Twelve countersunk M4 heads lie in a ring round a robot's limb, next to a seam that turns. They need a soft cover that also marks the moving seam in blue.

The seat is a rebate 95 mm in diameter and 10 wide. The middles of the flat heads lie 0.1 mm below its round floor, and their edges stand up to 0.1 mm above it. On one side is a shoulder 98 mm in diameter. On the other, 0.2 mm beyond the rebate, is the seal ring of the turning part, which the cover must not touch. On its way to the seat the cover has to pass over a flange of 126 mm. It must stay put without adhesive, come off for service and go back on, and bear oily hands. Each arm takes two, so order 1,600 a year.

A closed ring of NBR can be pulled over the flange and grips its seat by itself, and the rubber bears oil. Moulded with a 93.5 mm bore, it is stretched by 35% to pass 126 mm and stays stretched by 1.6% on the 95 mm seat. That small lasting stretch holds it without glue.

It is 10 mm wide, to fill the rebate and stop at the edge of the gap, clear of the turning part. The wall is 2 mm in a rebate 1.5 deep, so the band stands about 0.5 mm proud of the shoulder as a soft edge.

The section is a plain rectangle. It is compression moulded with the flash at one edge, where it is easily trimmed.

CAD program (FreeCAD, mm):

```python
"""Large band, as moulded. z = 0 is the mouth of the turning housing; the rebate runs from its shoulder at z = -11.5 to its open end at z = -1.5."""

import FreeCAD as App
import Part
from FreeCAD import Vector

SEAM_GAP = 1.5
BAND_T = 1.5
BAND_WALL = 2
BAND_STRETCH = 1.5

seam = 98  # diameter at the turning seam
band = 10

# A band as moulded: under size, so that it hugs its rebate.
bore = seam - 2 * BAND_T - BAND_STRETCH
outside = bore + 2 * BAND_WALL
base = Vector(0, 0, -SEAM_GAP - band)

result = Part.makeCylinder(outside / 2, band, base).cut(Part.makeCylinder(bore / 2, band, base))
Part.show(result)
```
